A circuit breaker shows "springs charged" by a flag, which a thin cam on the 20 mm charging shaft lifts. We need the hub that carries this cam.

Measure along the shaft from the right face of the closing cam, which is fixed there. The thin cam is 2 mm sheet with a 25 mm hole, and its left face belongs at 13.5 mm. It reaches out 52 mm, so it must stand square, and it must keep its angle to the shaft. At 24.4 mm begins a chain wheel that turns freely on the shaft; the hub should stop it from drifting to the left. Over the first 13 mm a roller and its rocker come within 21 mm of the shaft's axis.

The load is small: the flag presses four microswitches of 2 N each. The mechanism is indoors and lightly greased. Plan for 1,200 a year.

A 2 mm sheet can't stand square on a shaft by itself, so the hub gives it a long bore and a shoulder. It also serves as the spacer between closing cam and chain wheel: at 24.2 mm long it leaves 0.2 mm of play beside the wheel.

The first 13.5 mm are 28 mm in diameter, well inside the roller's path, and end in the shoulder that places the thin cam. Beyond it the seat is 25.04 mm, so the cam is pressed on and needs no screws. The wall under the seat is 2.5 mm.

A 5 mm hole for a spring pin goes through the thicker part, 7 mm from the left end. The pin fixes the hub's angle and place on the shaft.

With so little load, S355 tube is enough. It is turned and bored, the pin's hole is drilled in a jig, and the hub is zinc plated.

The model, in build123d:

```python
"""Flag cam hub. z runs to the right along the shaft, and the closing cam's right face is at z = 104."""

from build123d import *

def polar(radius, angle):
    return Vector(radius, 0).rotate(Axis.Z, angle)


TIGHT = 0.04  # goes on to every made shaft that is pressed in
EDGE = 0.4  # chamfer on turned ends and bores
CAMSHAFT_D = 20
CAM_X = 92
CAM_T = 12
FLAG_CAM_X = 117.5
FLAG_CAM_PIN = (111, 90)
FLAG_CAM_SEAT = 25
CAM_PIN_D = 5
CHAIN_X = 132
TOOTH_WIDE = 7.2
SPROCKET_X = CHAIN_X - TOOTH_WIDE / 2


def facing(point, way):
    """A place at this point whose z axis points that way."""
    return Location(Plane(tuple(point), z_dir=tuple(way)))


def lathed(*profile, bore=0, lead=0, rounds=()):
    """A round piece from its outside (radius, z), rising; lead chamfers the bore, and rounds lists (corner's number, radius)."""
    with BuildPart() as piece:
        with BuildSketch(Plane.XZ) as section:
            Polygon((bore / 2, profile[0][1]), *profile, (bore / 2, profile[-1][1]), align=None)
            if lead:
                chamfer(section.vertices().group_by(Axis.X)[0], lead)
            for k, radius in rounds:
                fillet(section.vertices().sort_by_distance(profile[k])[0], radius)
        revolve(axis=Axis.Z)
    return piece.part


def cross_drilled(piece, diameter, *holes, reach=22):
    """The piece with holes (z, direction) through its axis, for spring pins."""
    with BuildPart() as drilled:
        add(piece)
        with Locations(*[facing((0, 0, z), polar(1, angle)) for z, angle in holes]):
            Cylinder(diameter / 2, 2 * reach, mode=Mode.SUBTRACT)
    return drilled.part


start, seat = CAM_X + CAM_T, (FLAG_CAM_SEAT + TIGHT) / 2
hub = lathed((14 - EDGE, start), (14, start + EDGE), (14, FLAG_CAM_X), (seat, FLAG_CAM_X), (seat, SPROCKET_X - 1.2), (seat - 0.5, SPROCKET_X - 0.2), bore=CAMSHAFT_D, lead=EDGE)

result = cross_drilled(hub, CAM_PIN_D, FLAG_CAM_PIN)
```
